Please design the seal between a motor's rear bracket and its plastic cover. It keeps out dust and light splashes.

The bracket offers a flat land with a round spigot, 55 mm across, rising from it. The cover's rim has a step that leaves a space 1 mm high above the land once the cover's screws are in. The rim itself stays 0.4 mm clear of the land, and the 2.5 mm screws pass through 2.9 mm holes in the cover, so it can sit 0.2 mm higher or lower. Seen along the shaft, the wall of that step lies 29.1 from the axis at two flat sides and 29.4 at the top and bottom, where it is curved to R31.6. Straight shoulders at 36° join the curves to the flat sides through R2.6 corners.

Only two small screws hold the cover, and they press on its sides, so the seal must not push back hard. The bracket gets warm in use. The cover comes off for service. One per motor, 50,000 motors a year.

With two side screws, the cover cannot squeeze a solid rubber ring. I choose soft closed-cell EPDM foam, which seals at a low force and bears the warmth.

The sheet is 1.5 mm thick and the space is 1 mm, so it is squeezed by a third. The cover's screws set that space only to within 0.2 mm, their play in its holes, and the foam pushes the cover away from the land: at 1.2 mm the squeeze is down to a fifth. So put both screws in loosely, press the cover toward the land until they stop it, and tighten them there. The space is then 0.8 mm and the foam is squeezed by 47%, which soft closed-cell foam bears, and nobody has to judge how hard to press.

The inside is a 55 mm circle that fits round the spigot, which centres the gasket during assembly. The outside follows the cover's step 0.1 mm inside it, so the foam drops in without folding. That leaves a band 1.5 mm wide at the flat sides, its narrowest place, and 1.8 mm at the top and bottom.

The part has one thickness and no features across it, so a steel-rule die cuts it from sheet in one stroke.

The part in CadQuery (millimetres):

```python
"""Gasket."""

from math import cos, radians, tan
import cadquery as cq

BODY_W, BODY_H = 59, 59.6
CROWN_R, SHOULDER_ANGLE, CREASE_R = 32, 36, 3
SPIGOT_D = 55
GASKET_T = 1.5
GASKET_INSET = 0.5


def slope(angle):
    return tan(radians(angle))


def body_section(grow=0):
    half = BODY_W / 2 + grow
    apex = BODY_H / 2 - CROWN_R + (CROWN_R + grow) / cos(radians(SHOULDER_ANGLE))
    crease = apex - half * slope(SHOULDER_ANGLE)
    points = [(half, -crease), (half, crease), (0, apex), (-half, crease), (-half, -crease), (0, -apex)]
    return (
        cq.Sketch()
        .polygon(points + points[:1])
        .vertices("<X or >X")
        .fillet(CREASE_R + grow)
        .reset()
        .vertices("<Y or >Y")
        .fillet(CROWN_R + grow)
        .reset()
    )


gasket = (
    cq.Workplane("XY")
    .placeSketch(body_section(-GASKET_INSET).circle(SPIGOT_D / 2, mode="s"))
    .extrude(GASKET_T)
)

result = gasket
```
